These pieces make up the iron core under the magnets of a servo motor's rotor. The core is 64 mm long, and 6,000 cores a year are built.

From the shaft's axis:

- Shaft seat 32.04 mm across, with one lengthwise way 6 mm wide whose floor lies at radius 14.2 mm.
- Two rows of ten magnets, evenly spaced, are glued on. Each is flat below, 17.5 mm wide and 3.5 mm thick in the middle; their tops lie on a 66 mm circle.
- Torque up to 36 N m in both directions, without slipping or turning on the shaft.
- Speed up to 4,000 rpm.
- The field ripples as the magnets pass the stator's teeth, and the core should not heat up from it.
- All pieces must stack in line, so that the magnets find true flats.

A rippling field drives currents in solid steel, so the core is a stack of 128 sheets, each 0.5 mm thick. That makes 768,000 a year, which is work for a progressive die. M400-50A is ordinary motor sheet.

The outline is a ten-sided figure. Magnets 3.5 mm thick under a 66 mm circle put the flats 59 mm apart. Each flat is about 19 mm long before its corners are rounded, enough for a 17.5 mm magnet.

The bore is 32 mm on a 32.04 mm seat, so every sheet is a press fit. A tab 5.9 mm wide and 1.6 mm high enters the shaft's way and clocks the flats. If it carried the whole torque, each tab would take only 36 / 0.015 / 128 = 19 N.

Ten 7 mm holes on a 45 mm circle guide the strip through the die as pilots. They lie behind the middle of each magnet, where the flux parts to both sides, so they hardly hinder it.

CAD program (CadQuery, mm):

```python
"""Rotor lamination."""

import cadquery as cq

SHEET = 0.5
CORE_D = 32
TAB_W, TAB_H = 6, 1.6  # clocks the rotor laminations
POLES = 10
CORE_FLATS = 59
CORE_HOLE, CORE_HOLE_PCD = 7, 45

tab = (
    cq.Workplane("XY")
    .center(0, CORE_D / 2)
    .rect(TAB_W - 0.1, 2 * TAB_H)
    .extrude(SHEET)
    .edges("|Z")
    .fillet(0.4)
)

lamination = (
    cq.Workplane("XY")
    .polygon(POLES, CORE_FLATS, circumscribed=True)
    .extrude(SHEET)
    .edges("|Z")
    .fillet(1)
    .rotate((0, 0, 0), (0, 0, 1), 180 / POLES)
    .faces(">Z")
    .workplane(origin=(0, 0, 0))
    .hole(CORE_D)
    .polarArray(CORE_HOLE_PCD / 2, 90, 360, POLES)
    .hole(CORE_HOLE)
    .union(tab)
)

result = lamination
```
